- Seals a cast connector box against the rear face of a robot's base, so that dust and wires stay out. The robot is rated IP40, which by itself only bars wires and other solids of 1 mm and more.
- Both faces are milled flat and end up 0.8 mm apart when the screws are tight.
- The box's rim is a rectangle of 142 x 199 mm outside, with 20 mm corner radii. It is 5 mm wide.
- Six M4 screws pass through the joint. From the rim's centre they lie at ±65 mm across, at heights of -79.5, 0.5 and 79.5 mm. Round each, the box's face widens inward to a boss of 8 mm radius. The base's face is 12 mm wide all round.
- Workshop air with some oil. The box is opened now and then for service.
- Quantity: 800 a year.

A 0.8 mm gap wants a soft sheet slightly thicker than that. I take 1 mm nitrile, which the joint squeezes by a fifth. Nitrile also stands the oil in the air. The flat ring is cut in one stroke on a steel-rule die.

The band follows the rim but stays 0.4 mm inside its outer edge, so that it doesn't show or catch when squeezed. That leaves it 4.6 mm wide.

The screws lie 6 mm from the edge, so a 4.2 mm hole would break out through the band's inner side and leave the screw unsealed toward the inside. At each one the ring therefore swells into a lug of 5.4 mm radius. About 3.3 mm of rubber remains on the inner side of the hole and 3.5 mm on the outer. The lugs rest on the bosses, and the screws keep the gasket in place once they are in.

The model, in CadQuery:

```python
"""Box gasket, flat on XY with Y up the box. The origin lies 111.5 mm below the rim's centre."""

import cadquery as cq

GASKET = 1
RIM = 5


def grid(across, along):
    return [(a, b) for a in across for b in along]


BOX = [(51, 191), (-51, 191), (-51, 32), (51, 32)]
BOX_RADIUS = 20
BOX_SCREWS = grid((-65, 65), (32, 112, 191))


def outline(inset=0):
    """The plate inside the box's outline, drawn in by inset."""
    return cq.Workplane("XY").polyline(BOX).close().offset2D(BOX_RADIUS - inset).extrude(GASKET)


pads = cq.Workplane("XY").pushPoints(BOX_SCREWS).circle(5.4).extrude(GASKET)
holes = cq.Workplane("XY").pushPoints(BOX_SCREWS).circle(2.1).extrude(GASKET)

seal = outline(0.4).cut(outline(RIM)).union(pads).cut(holes)

result = seal
```
